- Short mounting rail for one two-pole circuit breaker inside a sealed battery case.
- The breaker is 54 mm wide and clips onto a 35 x 7.5 hat rail to IEC 60715, 1 mm thick.
- Datum: the middle of the rail, on the face of its lips. The rail's crown rests on a flat steel bracket 7.5 behind that face. The bracket has two 4.5 mm holes, 12.5 to each side along the rail, and its screws enter from the far side, as the breaker is already clipped on.
- Switching takes 25 N at the toggle, 78 mm in front of the lips.
- Dry. 10,000 a year.

The standard fixes the section, so what remains is the length, the fastening and how to make it. Bought rail would still need sawing and piercing. A progressive die does everything in one pass from 1 mm galvanised strip, which needs no further coating in a dry case.

I make it 54 mm long, exactly the breaker's width, so nothing sticks out beside it. The screws come from behind the bracket and need threads in the rail, and 1 mm of sheet is too thin to tap. Two 5.4 mm holes therefore take M4 clinch nuts. Their bodies are 2 mm high and sit in the trough, which is 6.5 deep, out of the breaker's way.

Switching tips the rail on its bracket with 25 x (78 + 7.5) = 2,140 N·mm. About 12 mm from the screw line to the crown's edge, that asks some 90 N of each screw, which is little for M4.

The model, in build123d:

```python
"""Breaker rail. Hat rail 35 x 7.5 to IEC 60715; the lips' face lies on z = 0."""

from itertools import pairwise
from build123d import *

CLINCH_HOLE = {3: 4.2, 4: 5.4, 5: 6.4, 6: 8.7}
BREAKER_POLE = 27
RAIL_W, RAIL_H, RAIL_TROUGH, RAIL_T, RAIL_R, RAIL_SCREWS = 35, 7.5, 27, 1, 0.8, 25  # hat rail, IEC 60715
CUT = Mode.SUBTRACT


def rod(d, z0, z1, places=((0, 0),), mode=Mode.ADD):
    """Upright cylinders or bores, in the open part."""
    with Locations(*[(x, y, (z0 + z1) / 2) for x, y in places]):
        Cylinder(d / 2, abs(z1 - z0), mode=mode)


def folded(points, t, r=None):
    """The section of a folded sheet: one face runs through the points, the metal lies on their left. r: the inside radius, or one for each bend."""
    radii = r if isinstance(r, tuple) else [r or t] * len(points)
    near = [Vector(*p) for p in points]
    ways = [(b - a).normalized() for a, b in pairwise(near)]
    lefts = [Vector(-w.Y, w.X) for w in ways]
    far = [p + (m + n) * (t / (1 + m.dot(n))) for p, m, n in zip(near, [lefts[0], *lefts], [*lefts, lefts[-1]])]
    with BuildSketch(mode=Mode.PRIVATE) as section:
        Polygon(*near, *far[::-1], align=None)
        for k, ((before, after), radius) in enumerate(zip(pairwise(ways), radii), 1):
            outer, inner = (near[k], far[k]) if before.cross(after).Z > 0 else (far[k], near[k])
            fillet(section.vertices().sort_by_distance(inner)[0], radius)
            fillet(section.vertices().sort_by_distance(outer)[0], radius + t)
    return section.sketch


def hat(inside, high, brim, t, r=None):
    """A hat section on y = 0, by its width and height inside."""
    x, edge = inside / 2, inside / 2 + t + brim
    return folded([(-edge, 0), (-x, 0), (-x, high), (x, high), (x, 0), (edge, 0)], t, r)


with BuildPart() as rail:
    with BuildSketch(Plane.YZ):
        add(hat(RAIL_TROUGH - 2 * RAIL_T, RAIL_H - RAIL_T, (RAIL_W - RAIL_TROUGH) / 2, RAIL_T, RAIL_R))
    extrude(amount=BREAKER_POLE, both=True)
    rod(CLINCH_HOLE[4], 0, RAIL_H, [(s * RAIL_SCREWS / 2, 0) for s in (-1, 1)], CUT)

result = rail.part
```
